A 1.8 kg drone stands on two front feet and a keel, and this is the foot on the right. It is fixed to the underside of a plastic nose hood 1.4 mm thick. Measured from the nose tip and the centre plane, the hood is 40 mm in half-width at y 56 and 44 mm at y 88, and its skin is about 13 to 18 mm above the ground where the foot meets it. The hood comes off the fuselage, and its rear rim is at about y 85 there. The foot should touch the ground near y 78, about 37 mm out from the centre plane, to match the one opposite. In a hard landing it may take three times the aircraft's weight alone, 53 N. It works outdoors on grit and in sun, and 3,000 are wanted each year.

The foot is ASA, which stands sunlight and glues well to a plastic hood. At 3,000 a year a small injection mould pays.

It is a plate 4 mm thick that leans 15° inward as it rises, toward the hood's curved flank. Its edges are bevelled by 16°, so the sole still lies flat on the ground. The sole is 13 mm long before its 2 mm corner radii, and 53 N on roughly 40 mm² is little more than 1 MPa.

Upward the plate flares, mostly forward, to about 25 mm at the hood, because the glue needs more length than the sole does. The top is cut to the hood's own surface, so the joint is close all along. But the hood is smooth there and hardly tapers, so the foot can slide on it until the glue sets. It needs a simple jig that stops against the hood's rear rim and holds the middle of the sole at y 77.5 and its outer edge 37 mm from the centre plane.

The part in build123d (millimetres):

```python
"""Foot right."""

import math
from functools import cache
from build123d import *

SKIN_DRAFT = 2
POD = [
    (0, 5, 56, 59, 64, 2.2, 2.2), (4, 13, 47, 58, 72, 2.3, 2.2), (14, 23, 33, 57, 81, 2.5, 2.2), (32, 33, 19, 54, 92, 3, 2.15),
    (56, 40, 12, 52, 102, 3.5, 2.15), (88, 44, 9.5, 51, 112, 3.8, 2.15), (125, 46, 8, 51, 118, 3.8, 2.2), (180, 47, 8, 52, 123, 3.7, 2.25),
    (245, 45, 9, 56, 125, 3.4, 2.3), (305, 41, 18, 64, 123, 2.9, 2.3), (360, 33, 36, 73, 115, 2.5, 2.3), (405, 23, 56, 80, 105, 2.3, 2.2),
    (434, 14, 70, 84, 97, 2.1, 2.1), (446, 8, 77, 85, 92, 2, 2), (449, 3, 82, 85, 88, 2, 2),
]
FOOT_PLANE = Plane((37, 0, 0), x_dir=(0, 1, 0), z_dir=(0.966, 0, 0.259))


def curve(rows, sizes):
    """Gives the row at any share 0..1 of a smooth curve through rows that never overshoots them; the first `sizes` columns after the station set the pace."""
    steps = [math.hypot(b[0] - a[0], max(abs(v - u) for u, v in zip(a[1 : sizes + 1], b[1 : sizes + 1]))) for a, b in zip(rows, rows[1:])]
    rates = [[(v - u) / h for u, v in zip(a, b)] for a, b, h in zip(rows, rows[1:], steps)]
    slopes = [rates[0], *([2 * p * q / (p + q) if p * q > 0 else 0 for p, q in zip(a, b)] for a, b in zip(rates, rates[1:])), rates[-1]]

    def row(share):
        s, k = share * sum(steps), 0
        while k < len(steps) - 1 and s > steps[k]:
            s, k = s - steps[k], k + 1
        t, h = s / steps[k], steps[k]
        return tuple((1 + 2 * t) * (1 - t) ** 2 * a + t * (1 - t) ** 2 * h * p + t * t * (3 - 2 * t) * b + t * t * (t - 1) * h * q for a, b, p, q in zip(rows[k], rows[k + 1], slopes[k], slopes[k + 1]))

    return row


def even(rows, count, sizes=4):
    row = curve(rows, sizes)
    return [row(k / (count - 1)) for k in range(count)]


def hoop(row, parting, side):
    """A body's section across y. parting "x": two halves that meet at x = 0, "z": at the widest line; both lean in from there for draft. side 1 or -1 keeps one half."""
    y, w, low, mid, top, n_low, n_top = row
    lean = math.tan(math.radians(SKIN_DRAFT))

    def point(angle):
        c, s = math.cos(math.radians(angle)), math.sin(math.radians(angle))
        h, n = (top - mid, n_top) if s > 0 else (mid - low, n_low)
        r = (abs(c) ** n + abs(s) ** n) ** (-1 / n)
        u, v = r * c, r * s
        return Vector(w * u, y, mid + v * (h - lean * w * abs(u))) if parting == "x" else Vector(u * (w - lean * h * abs(v)), y, mid + v * h)

    edges = []
    for start in (-90, 90) if parting == "x" else (0, 180):
        points = [point(start + 180 * k / 16) for k in range(17)]
        way = 1 if start <= 0 else -1
        ends = [Vector(way, 0, way * lean), Vector(-way, 0, way * lean)] if parting == "x" else [Vector(-way * lean, 0, way), Vector(-way * lean, 0, -way)]
        ends = [ends[0] * (points[1] - points[0]).length * 0.98, ends[1] * (points[-1] - points[-2]).length * 0.98]
        edges.append(Edge.make_spline(points, ends, parameters=list(range(17)), scale=False))
    half = edges[side < 0]
    return Wire([half, Edge.make_line(half @ 1, half @ 0)] if side else edges)


def body(rows, parting="x", side=0, count=26):
    """A smooth solid along y through rows (y, half width, bottom, widest line, top, fullness below, fullness above)."""
    return Solid.make_loft([hoop(row, parting, side) for row in even(rows, count)])


def outline(points, radius=0.0):
    """A flat face through corner points, its corners rounded."""
    if sum(a[0] * b[1] - a[1] * b[0] for a, b in zip(points, [*points[1:], points[0]])) < 0:
        points = points[::-1]
    face = Face(Wire.make_polygon(points))
    return face.fillet_2d(radius, face.vertices()) if radius else face


def prism(plane, face, start, end, taper=0.0):
    """The face, drawn on the plane, from start to end along its normal; it narrows by taper degrees toward end."""
    face = outline(face) if isinstance(face, (list, tuple)) else face
    wire = face.outer_wire()
    if not taper:
        return Solid.extrude(plane.offset(start) * face, plane.z_dir * (end - start))
    far = wire.offset_2d(-abs(end - start) * math.tan(math.radians(taper)), kind=Kind.INTERSECTION)
    return Solid.make_loft([plane.offset(start) * wire, plane.offset(end) * far], ruled=True)


@cache
def pod(side=0):
    return body(POD, side=side, count=40)


def foot_blank():
    return prism(FOOT_PLANE, outline([(71, 0), (84, 0), (85.5, 23), (57, 23)], 2), 0, -4, 16)


@cache
def make_foot_left():
    with BuildPart() as foot:
        add(foot_blank())
        add(pod(), mode=Mode.SUBTRACT)
    return foot.part


shape = make_foot_left()

result = shape.mirror(Plane.YZ)
```
